Hoses reach a sliding steel beam through a plastic drag chain that runs beside it, and this part ties the chain's moving end to the beam. The beam is 150 mm wide, with a flat top between 10 mm corner radii; from its centre line the chain's middle lies 180 mm to one side, 54 mm wide, and its end link takes two M5 screws 24 mm apart across the chain, 20 mm back from its end. A 10 mm thick upright rib, 170 mm long, will stand along the part's middle, starting 33 mm beyond the centre line on the side away from the chain. Allow for a 500 N hand load at the chain, and 360 pieces a year.

The chain itself weighs little; somebody leaning on it is the real load. A flat S235 plate of 250 x 80 x 10 mm reaches from the chain's outer edge to 43 mm past the beam's centre line. That leaves 118 mm over the beam, 108 mm of it on the flat for welding, and 132 mm standing out.

From the edge of the beam's flat, where the plate loses its support, to the chain's middle is 115 mm. Without any help from the rib, 500 x 115 = 57.5 Nm on a modulus of 80 x 10² / 6 = 1,333 mm³ gives 43 MPa.

The M5 holes are tapped in the plate, so no nuts hang beneath it and the chain can be changed from above. They sit 20 mm from the edge to suit the end link. The outline is laser-cut; the threads are cut in a jig after welding and masked for paint.

CAD program (CadQuery, mm):

```python
"""Drag chain bracket.

The origin is the middle of the underside, 82 mm from the beam's centre line; the drag chain lies toward -X and ends at the +Y edge.
"""

import cadquery as cq

PLATE = 10
DRAG = (54, 38)
DRAG_PLATE = (250, 80)
DRAG_SCREWS = 24


result = (
    cq.Workplane("XY")
    .box(*DRAG_PLATE, PLATE, centered=(True, True, False))
    .faces(">Z")
    .workplane()
    .center(DRAG[0] / 2 - DRAG_PLATE[0] / 2, DRAG_PLATE[1] / 4)
    .rarray(DRAG_SCREWS, 1, 2, 1)
    .hole(5)
)
```
